Each of the 96 syringes in a laboratory dispensing head ends in a nozzle, and we need 28,800 of them a year. Our moulder does not run PEEK.

Heights are from the nozzle's tip. Cartridges seal on an outside cone, 1.4 mm in diameter at the tip and 3.0 mm at 10.5 mm. Pipette tips seal on a second one, 3.6 mm at 11 mm and 3.9 mm at 15.5 mm. A glass barrel, 4.0 mm outside and 2.3 mm inside, starts at 21 mm and continues upward; it is potted in. The carrying block's underside is at 40.5 mm, with M7 × 0.75 threads 8.5 mm deep, whose first 2 mm are opened to 7.2 mm. Neighbouring nozzles are 9 mm apart. A plate with 6.9 mm holes slides over the nozzle between 8 and 34 mm; it is taken off before a nozzle is changed.

The plunger's soft tip will be sized to your bore with 0.005 mm of play, and may end 0.3 mm from the mouth. At most 1 µL may stay behind. Loads are 15 bar inside and 10 N upward when a cartridge is pressed on. The liquids are aqueous. One nozzle must be replaceable from below.

At this number the nozzle has to be moulded. PPSU stands up to aqueous buffers and is the choice without PEEK, though some organic solvents would craze it. The thread and the two sealing cones are turned afterwards, because all three must be truer than a mould leaves them.

The bore is one straight cone, from 2.3 mm at the glass to 0.4 mm at the mouth. A single core pin draws out of it, and the plunger can fill it. What remains is about π × 1.35 × 20.7 × 0.005 = 0.44 µL, plus 0.04 µL at the mouth. The tip keeps a 0.5 mm wall; 10 N on that ring is 7 MPa.

The socket for the glass opens from 4.04 to 4.56 mm, which gives draft and room for the potting. An 8 mm flange bears on the block, so the thread does not carry the pressing force. The shank stays under 6.6 mm where the plate slides. Above that, from 34.5 mm, a 6.85 mm hexagon takes a thin-walled key.

CAD program (CadQuery, mm):

```python
"""Probe."""

import math
import cadquery as cq

PROBE_TIP = 311
PROBE_FLANGE, PROBE_THREAD = 40.5, (7, 0.75, 7)  # height of the flange's back; diameter, pitch and length of the thread
PROBE_CONE = (1.4, 3, 10.5)  # tip, root and length of the cone that a cartridge seals on; the tip's wall is 0.5
PROBE_BORE = 0.4
GLASS, GLASS_Z = (4, 2.3), (332, 403)  # 250 uL in 60 mm

(d, _, length), (tip, root, cone) = PROBE_THREAD, PROBE_CONE
flange, glass = PROBE_FLANGE, GLASS_Z[0] - PROBE_TIP

probe = (
    cq.Workplane("XZ")
    .polyline([
        (PROBE_BORE / 2, 0), (tip / 2, 0), (root / 2, cone), (1.8, cone + 0.5), (1.95, 15.5), (2.15, 16), (2.4, glass - 2), (3.15, glass - 1), (3.32, flange - 1.5),  # cones for cartridges and tips
        (4, flange - 1.5), (4.03, flange), (d / 2, flange), (d / 2, flange + length), (GLASS[0] / 2 + 0.28, flange + length), (GLASS[0] / 2 + 0.02, glass), (GLASS[1] / 2, glass),
    ])
    .close()
    .revolve(360, (0, 0, 0), (0, 1, 0))
)
hexagon = (
    cq.Workplane(cq.Plane(origin=(0, 0, flange - 1.5), xDir=(1, 0, 0), normal=(0, 0, -1)))
    .polygon(6, 2 * 6.85 / math.sqrt(3))
    .extrude(4.5, taper=1)
    .cut(cq.Workplane("XY", origin=(0, 0, flange - 7)).circle(5.6 / 2).extrude(6))
)

result = probe.union(hexagon)
```
